The steered front wheel of a 490 kg sweeping machine, 220 mm in diameter and 80 mm wide, runs on an axle held between two upright legs. The legs' inner faces are 104 mm apart, and they hang from a flat steel crown, 128 mm wide and 98 mm long, whose underside is 118 mm above the axle's centre; an M10 bolt with a 40 mm washer clamps each end of the axle. The wheel carries 2,400 N and takes up to 1,000 N sideways at the floor, and a round guard plate is to be joined to the legs' outer faces 40 mm above the axle. Both legs should be one part, 600 a year.

A flat plate does this, and being symmetrical it serves on both sides. It is laser-cut from 8 mm S235, welded to the crown and powder-coated with the fork. Both faces are masked round the bolt hole, 42 mm across outside for the washer and 32 mm inside for the 30 mm shims at the axle's end: powder in the clamped joint would creep, and a bolt this short would lose its tension.

The side force is what bends the plate. Clamped at crown and axle, the two legs share 1,000 N over 118 mm, so each end sees 500 × 59 = 29.5 N m. At the crown the leg is 90 mm wide, which gives 31 MPa. At the bolt hole about 48 mm of steel remains, and the stress is 58 MPa, against 235. The upright load adds little.

The leg is widest at the crown, where it leaves 4 mm at each end for the weld. It narrows toward the axle and ends 26 mm below it with rounded corners, which still backs the washer.

The bolt hole is 11 mm. The clearance lets the axle settle square before it is clamped.

The part in build123d (millimetres):

```python
"""Fork leg. z is the height above the floor, with the axle's centre at 110; x = 0 is the middle of the plate's thickness."""

import math
from build123d import *

PLATE = 8
FRONT_WHEEL = 220
FRONT_AXLE_Z = FRONT_WHEEL / 2
FORK_TOP = 240
CROWN_T = 12
UNDER = (Align.CENTER, Align.CENTER, Align.MAX)
CLEAR = {3: 3.4, 4: 4.5, 5: 5.5, 6: 6.6, 8: 9, 10: 11}  # clearance holes; a tapped hole is drawn at its thread's size


def sin(angle):
    return math.sin(math.radians(angle))


def tan(angle):
    return math.tan(math.radians(angle))


def outline(*corners):
    """A flat shape through corners (u, v), or (u, v, radius) where they are rounded."""
    points, turns = [Vector(*c[:2]) for c in corners], []
    for k, point in enumerate(points):
        back, on = (points[k - 1] - point).normalized(), (points[(k + 1) % len(points)] - point).normalized()
        half, radius = back.get_angle(on) / 2, corners[k][2] if len(corners[k]) > 2 else 0
        reach, bulge = radius / tan(half), radius / sin(half) - radius
        turns.append([point + back * reach, point + (back + on).normalized() * bulge, point + on * reach] if radius else [point])
    with BuildSketch() as sketch:
        with BuildLine():
            for k, turn in enumerate(turns):
                Line(turns[k - 1][-1], turn[0])
                if len(turn) > 1:
                    ThreePointArc(*turn)
        make_face()
    return sketch.sketch


def mirrored(*corners):
    """The corners of an outline that is alike on both sides of u = 0, from those of its right half."""
    return [*corners, *[(-c[0], *c[1:]) for c in reversed(corners)]]


def holes(diameter, points, plane=Plane.XY, depth=None):
    """Holes in the part being built, square to the plane: right through, or so deep below it."""
    with Locations(*[plane * Pos(*p) for p in points]):
        Cylinder(diameter / 2, depth or 4000, align=UNDER if depth else Align.CENTER, mode=Mode.SUBTRACT)


with BuildPart() as leg:
    extrude(Plane.YZ * outline(*mirrored((24, FRONT_AXLE_Z - 26, 20), (45, 185, 60), (45, FORK_TOP - CROWN_T))), amount=PLATE / 2, both=True)
    holes(CLEAR[10], [(0, FRONT_AXLE_Z)], Plane.YZ)

result = leg.part
```
